- Landing leg under a drone's motor boom, one on each side: 200 a year. Dealers must be able to swap it in the field.
- The boom is a shell with a round underside, 36 across; above the leg it rises into a pylon. Its axis is 210 above the ground. The leg leans 4° inward going down.
- A tenon stands out of the boom along that lean. It measures 30.5 × 15.7 at 14 below the axis and 26 × 9.5 at 50 below, long side fore and aft, with its corners rounded to 4. It has an M3 insert from each side, 33 below the axis.
- A 3 mm rubber pad goes under the foot. Ground contact should be centred 40 to 70 aft of the tenon's middle.
- Worst landing: all 137 N of the aircraft on one leg, with 100 N sideways at the foot.
- It stands in a 20 m/s airstream for hours, so drag counts. Outdoors, -20 to 45 °C.

Sideways load rules: 100 N at the foot bends the leg by about 16 N m just below the tenon. Drag wants a slim section, so the leg is a streamlined blade, 91 × 22 mm at the top and 40 × 9 at the toe. Sintered in PA12 with walls of little over 1 mm, it sees about 20 MPa, under half of what the nylon bears.

Flanks that thin could buckle first, so two webs run down inside at 30 and 56 % of the chord. They stop 16 mm above the hollow's floor, and three 5 mm holes open into the socket and boom saddle, so that the powder can be blown out.

The top is cut to a 36.4 mm saddle round the boom. Below it a socket fits the tapered tenon with 0.2 mm of play, so the tenon takes the bending and the two screws only retain. Their heads are sunk flush. The blade sweeps aft, which puts the foot's middle 54 mm behind the tenon. It is symmetrical, so one piece serves both sides.

The part in CadQuery (millimetres):

```python
"""Leg. z = 0 is the boom's axis, and z runs up along the lean; y runs aft, with the tenon's middle at 354."""

import math
import cadquery as cq

EDGE = 0.8
PRINT_WALL = 1.2
SLIDE = 0.2
BOOM_Z = 210
BOOM_D = 36
LEG_SADDLE_Y = 354
LEG_LEAN, FOOT, TOE = 4, 3, 9
TENON_ROWS = [(14, 30.5, 15.7), (50, 26, 9.5)]
TENON_R = 4
LEG_SCREW = (8, 33)
LEG_SOCKET_WALL = 3
LEG_WEBS, LEG_WEBS_TO = (0.3, 0.56), 180  # shares of the chord; they end short of the hollow's floor, so that the powder can be blown out
LEG_FLOOR = (196, 384, 42, 9.5)  # that floor, as one of the rows below
LEG_LENGTH = BOOM_Z / math.cos(math.radians(LEG_LEAN)) - TOE / 2 * math.tan(math.radians(LEG_LEAN)) - FOOT
LEG_ROWS = [(8, 319, 91, 22), (40, 330, 81, 18), (80, 344, 70, 15), (120, 358, 60, 13), (165, 373, 49, 11), (LEG_LENGTH, 388, 40, TOE)]  # below the boom's axis, leading edge, chord, thickness


def curve(xs, ys):
    """A smooth function through the points that never overshoots them."""
    rates = [(q - p) / (b - a) for a, b, p, q in zip(xs, xs[1:], ys, ys[1:])]
    slopes = [rates[0], *(2 * p * q / (p + q) if p * q > 0 else 0 for p, q in zip(rates, rates[1:])), rates[-1]]

    def value(x):
        k = min(max(sum(a <= x for a in xs) - 1, 0), len(xs) - 2)
        h = xs[k + 1] - xs[k]
        t = (x - xs[k]) / h
        return (1 + 2 * t) * (1 - t) ** 2 * ys[k] + t * (1 - t) ** 2 * h * slopes[k] + t * t * (3 - 2 * t) * ys[k + 1] + t * t * (t - 1) * h * slopes[k + 1]

    return value


def blade(z, lead, chord, thick):
    """A symmetrical, level section at height z, with its chord along y."""
    shares = (1, 0.85, 0.7, 0.55, 0.4, 0.28, 0.18, 0.1, 0.045, 0.012, 0)
    half = lambda f: 5 * thick * (0.2969 * math.sqrt(f) - 0.126 * f - 0.3516 * f**2 + 0.2843 * f**3 - 0.1036 * f**4) + EDGE * f
    run = [(-1, f) for f in shares] + [(1, f) for f in shares[-2::-1]]
    points = [cq.Vector(side * half(f), lead + f * chord, z) for side, f in run]
    flanks = cq.Edge.makeSpline(points, parameters=[side * math.sqrt(f) for side, f in run])
    return cq.Wire.assembleEdges([flanks, cq.Edge.makeLine(points[-1], points[0])])


def blade_body(rows, wall=0.0):
    """The leg, or the room inside it."""
    if wall:
        rows = [(z, lead + 2 * wall, 0.86 * chord, thick - 2.3 * wall) for z, lead, chord, thick in rows[:-1]]
    return cq.Workplane(obj=cq.Solid.makeLoft([blade(*row) for row in rows]))


def blade_webs(rows, shares, end):
    """They run down inside the leg to the height `end`, and keep its flanks from buckling."""
    lead, chord = (curve(*zip(*((row[0], row[k]) for row in rows[::-1]))) for k in (1, 2))
    webs = cq.Workplane("YZ")
    for share in shares:
        (top, top_z), (toe, toe_z) = ((lead(z) + share * chord(z), z) for z in (rows[0][0], end))
        webs = webs.polyline([(top, top_z), (toe, toe_z), (toe + PRINT_WALL, toe_z), (top + PRINT_WALL, top_z)]).close()
    return webs.extrude(BOOM_D / 2, both=True)


def tenon(play=0.0):
    sections = [
        cq.Sketch().rect(thick + 2 * play, length + 2 * play).vertices().fillet(TENON_R + play).moved(cq.Location((0, 0, -depth)))
        for depth, length, thick in TENON_ROWS
    ]
    return cq.Workplane("XY").placeSketch(*sections).loft()


def cradle_at(d):
    return cq.Workplane("XZ", origin=(0, 250, 0)).circle(d / 2).extrude(-250)


(*rows, toe, hollow_end), (floor, floor_length, _) = [(-z, *rest) for z, *rest in (*LEG_ROWS, LEG_FLOOR)], TENON_ROWS[-1]
socket = cq.Workplane("XY", origin=(0, 250, -floor - LEG_SOCKET_WALL)).box(
    BOOM_D,
    LEG_SADDLE_Y + TENON_ROWS[0][1] / 2 + LEG_SOCKET_WALL - 250,
    floor + LEG_SOCKET_WALL,
    centered=(True, False, False),
)
vents = [(LEG_SADDLE_Y + y, depth) for y, depth in ((-floor_length / 4, floor), (floor_length / 3, floor), (floor_length + 2, BOOM_D / 2))]

hollow = (
    blade_body([*rows, hollow_end, toe], PRINT_WALL)
    .cut(cradle_at(BOOM_D + 5))
    .cut(socket)
    .cut(blade_webs([*rows, toe], LEG_WEBS, -LEG_WEBS_TO))
)
leg = (
    blade_body([*rows, toe])
    .cut(hollow)
    .cut(cradle_at(BOOM_D + 2 * SLIDE))
    .cut(tenon(SLIDE).translate((0, LEG_SADDLE_Y, 0)))
)

for side in (1, -1):  # sunk flush
    seat = cq.Plane(origin=(side * LEG_SCREW[0], LEG_SADDLE_Y, -LEG_SCREW[1]), xDir=(0, 1, 0), normal=(side, 0, 0))
    leg = leg.cut(cq.Workplane(seat).circle(3.4 / 2).extrude(LEG_SOCKET_WALL, both=True))
    leg = leg.cut(cq.Workplane(seat).circle(6.2 / 2).extrude(2 * LEG_SOCKET_WALL))

for y, depth in vents:  # let the powder out
    leg = leg.cut(cq.Workplane("XY", origin=(0, y, 1 - depth)).circle(5 / 2).extrude(-LEG_SOCKET_WALL - 2))

result = leg
```
